Design the moving upright of a forklift's two-stage mast, one for each side. Heights are from the mast foot's top face.

- Inside it run two carriage rollers, 66.5 diameter × 34 wide and 370 apart. Each holds a 20 mm side roller that runs on the web's centreline with 0.5 mm of play. Their axes travel between 65 and 1,685, and they must not escape at either end.
- On its outer side it carries two rollers of the same size, at 37 and 465, on pivots with 30 mm spigots. They run in the fixed upright.
- Cross-ties join the pair at 85–115, 700–720 and 1,490–1,530.
- Sideways there is room from 196 to 252 mm off the truck's centre. The top may not pass 1,740.
- Load: 10.4 kN at each carriage roller, in opposite directions, so 3.85 kN m of bending.
- Indoor use, greased tracks. 200 a year.

Rollers inside and a flat back for pivots call for a channel. Hot-rolled mast channel in S355 already has the tracks, so I saw it to 1,732 and file the ends. Coating is masked off the tracks.

The section is 91 × 48 × 12. Between the flanges 67 mm remain, half a millimetre more than the roller. Its modulus is about 46,400 mm³, so 3.85 kN m gives 83 MPa. The contact decides more than the bending: 10.4 kN on a 34 mm wide roller presses with about 590 MPa, close to first yield in this steel.

Two 30 mm holes, 29 and 457 from the lower end, take the pivots. They lie on the web's centreline, where bending is least. Both pivots are welded in and ground flush on the inside: the carriage's side rollers cross the upper one, and at the bottom of its travel a carriage roller stands over the lower one, 2 mm off the web.

Near each end a 10 mm hole, 23 off the centreline, takes a stop screw. Its head meets the roller's flank about 10 mm beyond normal travel.

The part in build123d (millimetres):

```python
"""Inner rail.

z = 0 is its lower end, 8 above the mast foot's top face; y = 0 is the web's outer face, and the flanges point to +y.
The heights among the constants are from the floor, 60 below the mast foot's top face.
"""

import math
from build123d import *

X, Y, Z = Vector(1, 0, 0), Vector(0, 1, 0), Vector(0, 0, 1)
EDGE_BREAK = 0.3  # on cut edges that a hand meets
RAIL_W = 91
RAIL_H = 48
RAIL_T = 12
MAST_TOP = 1800
INNER_Z = 68
MAST_ROLLERS = (97, 525)
PIVOT_HOLE = 30
ROLLER_STOPS, ROLLER_STOP_X = (INNER_Z + 12, MAST_TOP - 12), 23  # the screws' heads meet the rollers 11 below and 9 above their normal travel


def sin(a):
    return math.sin(math.radians(a))


def tan(a):
    return math.tan(math.radians(a))


def on(at, way, x=None):
    """A place whose z points along the way."""
    return Plane(Vector(at), x_dir=x or (Y if abs(way.X) > 0.9 else X), z_dir=way).location


def bosses(spots, way, d, length, mode=Mode.ADD):
    with Locations(*[on(p, way) for p in spots]):
        Cylinder(d / 2, length, align=(Align.CENTER, Align.CENTER, Align.MIN), mode=mode)


def holes(spots, way, d, depth):
    bosses(spots, way, d, depth, Mode.SUBTRACT)


def shape(corners):
    """A sketch from corners (u, v) or (u, v, radius)."""
    points, ends, edges = [Vector(c[0], c[1]) for c in corners], [], []
    for k, (corner, p) in enumerate(zip(corners, points)):
        a, b = (points[k - 1] - p).normalized(), (points[(k + 1) % len(points)] - p).normalized()
        r, half = (corner[2] if len(corner) > 2 else 0), a.get_angle(b) / 2
        ends.append((p + a * (r / tan(half)), p + (a + b).normalized() * (r / sin(half) - r), p + b * (r / tan(half))) if r else (p,))
    for before, here in zip(ends[-1:] + ends, ends):
        if (here[0] - before[-1]).length > 1e-6:
            edges.append(Edge.make_line(before[-1], here[0]))
        if len(here) > 1:
            edges.append(Edge.make_three_point_arc(*here))
    return Face(Wire(edges))


def mirrored_u(half):
    return half + [(-c[0], *c[1:]) for c in half[::-1]]


def plan(corners, z0, z1, mode=Mode.ADD):
    """Extrudes an outline in (x, y)."""
    extrude(Plane.XY.offset(z0) * shape(corners), z1 - z0, dir=Z, mode=mode)


def break_rims():
    """Breaks the edges of the lowest and the highest faces, but for those of screw holes."""
    levels = edges().filter_by(Plane.XY).group_by(Axis.Z)
    chamfer([edge for edge in levels[0] + levels[-1] if not (edge.is_closed and edge.radius <= 10)], EDGE_BREAK)


def rail(length):
    half = RAIL_W / 2
    plan(mirrored_u([(half, 0), (half, RAIL_H), (half - RAIL_T, RAIL_H), (half - RAIL_T, RAIL_T)]), 0, length)
    break_rims()  # the sawn ends are filed


with BuildPart() as part:
    rail(MAST_TOP - INNER_Z)
    holes([(0, 0, z - INNER_Z) for z in MAST_ROLLERS], Y, PIVOT_HOLE, RAIL_T)
    holes([(ROLLER_STOP_X, 0, z - INNER_Z) for z in ROLLER_STOPS], Y, 10, RAIL_T)

result = part.part
```
